Two parallel aluminium tubes, 25.4 mm in diameter with 1.6 mm walls, stand 127 mm apart between centres and need bracing in their common plane, so that they act as one face of a box truss module. The module runs from 0 to 457.2 mm, and neighbouring modules butt against it at both ends, so nothing may project there. A sideways push of 150 N on the module is shared by two such faces. The truss is seen close up at indoor trade shows, and its maker is short of welding time. Yearly need: 800.

The clear gap between the tubes is 101.6 mm. Three separate diagonals would need three cuts and six fittings; one bent rod lies in place at once. I use 5/16 in 6061-T4 rod, which bends better than T6, formed on a CNC wire bender into three diagonals at 40 degrees, one per 152.4 mm.

All bends have a 16 mm radius, two rod diameters, so one tool makes them. At each inner crest a straight flat of about 29 mm lies along the tube and gives the weld a proper seat. The rod's overall width equals the 101.6 mm gap. Its ends stop 2 mm short of the seams.

Each face takes 75 N, so a diagonal carries 75 / sin 40° = 117 N. Treated as pinned over 146 mm, it would buckle at about 6.2 kN. The diameter is therefore generous.

The part in FreeCAD (millimetres):

```python
"""Web 18in."""

from math import radians, sin, tan
import FreeCAD as App
import Part
from FreeCAD import Vector

INCH = 25.4
CELL = 6 * INCH
CHORD_D = INCH
CLEAR = CELL - 2 * CHORD_D  # between two chords
ROD_D = INCH * 5 / 16
WEB_ANGLE = 40  # to the chords
WEB_BEND_R = 16  # one bent rod a face, with a flat at each crest for the weld
WEB_SETBACK = 2  # from the seams


def web_points(cells):
    """Corners (x, z) of the zigzag: a flat lies on the chord at each crest, and the last diagonal runs to +x."""
    crest = (CLEAR - ROD_D) / 2
    run = crest / tan(radians(WEB_ANGLE))
    points = [(end * crest * (-1) ** (cells - 1 - k), (k + 0.5) * CELL + end * run) for k in range(cells) for end in (-1, 1)]
    return [(points[0][0], WEB_SETBACK), *points, (crest, cells * CELL - WEB_SETBACK)]


def bent_wire(points, radius):
    """Wire through the points, with an arc of the given radius at each inner corner."""
    edges = []
    last = points[0]
    for before, corner, after in zip(points, points[1:], points[2:]):
        back = (before - corner).normalize()
        ahead = (after - corner).normalize()
        half = back.getAngle(ahead) / 2
        start = corner + back * (radius / tan(half))
        middle = corner + (back + ahead).normalize() * (radius / sin(half) - radius)
        end = corner + ahead * (radius / tan(half))
        edges.append(Part.LineSegment(last, start).toShape())
        edges.append(Part.Arc(start, middle, end).toShape())
        last = end
    edges.append(Part.LineSegment(last, points[-1]).toShape())
    return Part.Wire(edges)


cells = 3

points = [Vector(x, 0, z) for x, z in web_points(cells)]
path = bent_wire(points, WEB_BEND_R)

profile = Part.Wire(Part.makeCircle(ROD_D / 2, points[0]))
result = path.makePipeShell([profile], True, False)
Part.show(result)
```
